A small water turbine turns on this fixed pin. Take the front face of the cup that holds it as z = 0, positive towards the rotor. The cup offers a 6 mm pilot bore, 2 mm deep, and behind it an M4 thread tapped down to z = −11.2. Epoxy locks the pin in that thread, since one rotor of each pair turns the way that would unscrew it.

The rotor's two acetal bushes are 5.96 mm in the bore once pressed in. Their outer faces stand at z = 3.25 and 16.25 when the rotor is in mid-float. An alumina washer, 6.1 × 10 × 1 mm, takes thrust at each end, and total end float is 0.5 mm. A 9 mm washer, 0.8 thick, with an M3 × 6 screw holds everything on. The rotor leaves a 13 mm bore round the pin's foot.

A straight pull on the rotor's nose cap reaches 30 N before the cap lets go. Speed reaches 1,230 rpm, with drinking water as the only lubricant. The pin must go in with a spanner. Quantity: 80 a year.

Water-lubricated bushes want a smooth journal that won't rust, so the pin is turned from 316, ground on the journal and passivated. At 5.9 mm the journal has 0.06 mm of play.

Washers and end float set the lengths: a collar face at z = 2 and the pin's end at z = 17.5. The collar is 10 mm across, like the thrust washer it backs, and two flats 8 mm apart take the spanner.

An M4 thread alone would not centre the pin, so a 5.96 mm pilot, 1.5 long, enters the cup's bore over the last two turns. It is shorter than the bore is deep, which lets the collar seat on the cup's face. A 3 mm relief between pilot and thread gives the tool its run-out. That is the weakest section, and 30 N over 7.1 mm² is only 4 MPa.

The front end is tapped M3, 6.5 mm deep, for the retaining screw.

The part in FreeCAD (millimetres):

```python
"""Rotor pin, along z. The cup's front face lies at z = 67 (CUP_END), and +z points towards the rotor."""

import FreeCAD as App
import Part
from FreeCAD import Vector

LEAD_IN = 0.5
CHAMFER = 0.3
M3 = 3
M3_CORE = 2.5
M4 = 4
CUP_END = 67
AXLE_D, STUD_D, STUD_LENGTH, AXLE_COLLAR_D, AXLE_COLLAR_T, AXLE_FLATS, AXLE_END = 5.9, M4, 10, 10, 2, 8, 84.5  # the bushes close 0.04 when pressed in
STUD_RELIEF = 1.4
STUD_RELIEF_R = 1.5
KEEPER_TAPPED = 6.5
KEEPER_DRILLED = 8
STUD_PILOT_D, STUD_PILOT, STUD_PILOT_PLAY = 6, 1.5, 0.02  # centres the pin in the cup


def half_section(*points):
    """The face to revolve, through (r, z)."""
    return Part.Face(Part.makePolygon([Vector(r, 0, z) for r, z in points + points[:1]]))


tip, step, collar, pilot = CUP_END - STUD_LENGTH, CUP_END - STUD_PILOT, CUP_END + AXLE_COLLAR_T, STUD_PILOT_D / 2 - STUD_PILOT_PLAY
part = half_section(
    (0, tip), (STUD_D / 2 - LEAD_IN, tip), (STUD_D / 2, tip + LEAD_IN),
    (STUD_D / 2, step - STUD_RELIEF), (STUD_RELIEF_R, step - STUD_RELIEF), (STUD_RELIEF_R, step),
    (pilot - CHAMFER, step), (pilot, step + CHAMFER), (pilot, CUP_END),
    (AXLE_COLLAR_D / 2, CUP_END), (AXLE_COLLAR_D / 2, collar), (AXLE_D / 2, collar),
    (AXLE_D / 2, AXLE_END - CHAMFER), (AXLE_D / 2 - CHAMFER, AXLE_END), (0, AXLE_END),
).revolve(Vector(0, 0, 0), Vector(0, 0, 1), 360)

for x in (AXLE_FLATS / 2, -AXLE_FLATS / 2 - AXLE_FLATS):
    part = part.cut(Part.makeBox(AXLE_FLATS, AXLE_COLLAR_D, AXLE_COLLAR_T, Vector(x, -AXLE_COLLAR_D / 2, CUP_END)))

for radius, depth in ((M3 / 2, KEEPER_TAPPED), (M3_CORE / 2, KEEPER_DRILLED)):
    part = part.cut(Part.makeCylinder(radius, depth, Vector(0, 0, AXLE_END - depth)))

result = part
Part.show(result)
```
